- One of eight spring contacts in an RJ45 jack. Two per jack have this place, 960,000 a year.
- Datum: jack's front, board's top; y back, z up (mm).
- Plug blade: bears from above at y 7.35, its edge anywhere from z 3.3 to 3.8, and needs about 1 N or more. The pushed-in plug's nose reaches y 10.34 above z 5.85.
- Comb: slot 0.56 to 0.70 wide, y 8 to 8.9, closed above z 4.77.
- Foot: a carrier with its top at z 1.8 and a hole at y 14.6, 0.5 thick, 0.64 wide down to z 0.9 and 0.46 below. The board is 1.6 thick under z 0, hole 0.9.
- Neighbours 1.02 to each side arch at z 11.5 or 6.1. To limit crosstalk this one must keep a height of its own between them.
- Rated for 1 A; plugged many times.

It has to be a spring, a conductor and solderable at once: phosphor bronze, 0.5 mm thick, stamped and bent, with gold where the blade rubs.

From the foot a post rises to an arch at z 8, between the neighbours' 11.5 and 6.1. It falls at 75° to a knee at y 10.8, which keeps it behind the plug's nose, and runs forward as a ramp of 18° under the blade. The tip turns down, so that an entering plug slides over it.

With no plug in, the ramp's top stands near z 4.26 where the blade will bear, so a plug presses it down 0.5 to 0.95 mm. It is formed 1.8° high and sprung under the comb, so the force starts above zero. I estimate 1.0 to 1.6 N at up to 490 MPa, to be tested.

The strip is 0.46 mm wide to run free in the comb, and 0.64 mm over the arch, where it bends most. The foot has a shoulder, barbs 0.8 mm wide, and a tail that passes 1.2 mm through the board.

The part in FreeCAD (millimetres):

```python
"""Middle contact."""

from math import cos, radians, sin, tan
import FreeCAD as App
import Part
from FreeCAD import Vector

CARRIER_H = 1.8
KEY_Z = CARRIER_H / 2
CONTACT_W = 0.46
CONTACT_T = 0.5
CONTACT_R = 1
BLADE_AT, RAMP_RISE = (7.35, 4), 18  # where the blade bears, on the middle line
TIP, NOSE_Y, KNEE_Y = (3.7, 2.3), 4.7, 10.8  # the arches rise behind the plug's nose
ARCHES = {"Long": (13.2, 11.5, 85, 10), "Middle": (14.6, 8, 75, 0), "Short": (16, 6.1, RAMP_RISE, 0)}  # row, height, fall and lean
LEAN_Z = 4  # a post leans back from here
ARCH_W, ARCH_RUN = 0.64, 2.2  # wider where it bends most
TAIL_L, TAIL_BARB_W = 2.8, 0.8
TAIL = [(0.1, -TAIL_L), (CONTACT_W / 2, 0.4 - TAIL_L), (CONTACT_W / 2, KEY_Z), (ARCH_W / 2, KEY_Z), (TAIL_BARB_W / 2, CARRIER_H - 0.4),
        (ARCH_W / 2, CARRIER_H - 0.4), (ARCH_W / 2, CARRIER_H)]
TAIL += [(-x, z) for x, z in TAIL[::-1]]


def bent(line, width, thickness, radius):
    """Bent sheet about its middle line, with one inside radius."""
    points = [Vector(-width / 2, y, z) for y, z in line]
    runs = [(b - a).normalize() for a, b in zip(points, points[1:])]
    normals = [Vector(0, -d.z, d.y) for d in runs]
    half, middle_r = thickness / 2, radius + thickness / 2

    bends = []  # start, middle and end of each bend, with the normals there
    for p, d, e, m, n in zip(points[1:-1], runs, runs[1:], normals, normals[1:]):
        side = 1 if d.cross(e).x > 0 else -1
        setback = middle_r * tan(d.getAngle(e) / 2)
        start, end = p - d * setback, p + e * setback
        across = (m + n).normalize()
        middle = start + (m - across) * (side * middle_r)
        bends.append((start, middle, end, m, across, n))

    first, last = points[0], points[-1]
    p = first + normals[0] * half
    outline = []
    for start, middle, end, m, across, n in bends:
        a, b, c = start + m * half, middle + across * half, end + n * half
        outline += [Part.LineSegment(p, a), Part.Arc(a, b, c)]
        p = c
    for q in last + normals[-1] * half, last - normals[-1] * half:
        outline.append(Part.LineSegment(p, q))
        p = q
    for start, middle, end, m, across, n in bends[::-1]:
        a, b, c = end - n * half, middle - across * half, start - m * half
        outline += [Part.LineSegment(p, a), Part.Arc(a, b, c)]
        p = c
    for q in first - normals[0] * half, first + normals[0] * half:
        outline.append(Part.LineSegment(p, q))
        p = q
    wire = Part.Wire([curve.toShape() for curve in outline])
    return Part.Face(wire).extrude(Vector(width, 0, 0))


def on_ramp(y):
    return y, BLADE_AT[1] + (y - BLADE_AT[0]) * tan(radians(RAMP_RISE))


def arch_line(kind):
    """Up from the carrier and across the arch's top."""
    row, top, fall, lean = ARCHES[kind]
    post = [(row, CARRIER_H), (row, LEAN_Z)] if lean else [(row, CARRIER_H)]
    return [*post, (row + (top - LEAN_Z) * tan(radians(lean)), top), (KNEE_Y + (top - on_ramp(KNEE_Y)[1]) / tan(radians(fall)), top)]


def contact_line(kind):
    """Over the arch, down to the ramp that the plug's blade presses, and nose."""
    _, _, fall, _ = ARCHES[kind]
    return arch_line(kind) + [on_ramp(KNEE_Y)] * (fall != RAMP_RISE) + [on_ramp(NOSE_Y), TIP]


kind = "Middle"

row, top, fall, _ = ARCHES[kind]
line, arch = contact_line(kind), arch_line(kind)
blade = line[len(arch):]
arch.append((arch[-1][0] - ARCH_RUN * cos(radians(fall)), top - ARCH_RUN * sin(radians(fall))))
blade = [arch[-1], *blade]  # narrower from the arch's end

tail = Part.makePolygon([Vector(x, row + CONTACT_T / 2, z) for x, z in TAIL + TAIL[:1]])
contact = Part.Face(tail).extrude(Vector(0, -CONTACT_T, 0))
for middle, width in (arch, ARCH_W), (blade, CONTACT_W):
    contact = contact.fuse(bent(middle, width, CONTACT_T, CONTACT_R))

result = contact.removeSplitter()
Part.show(result)
```
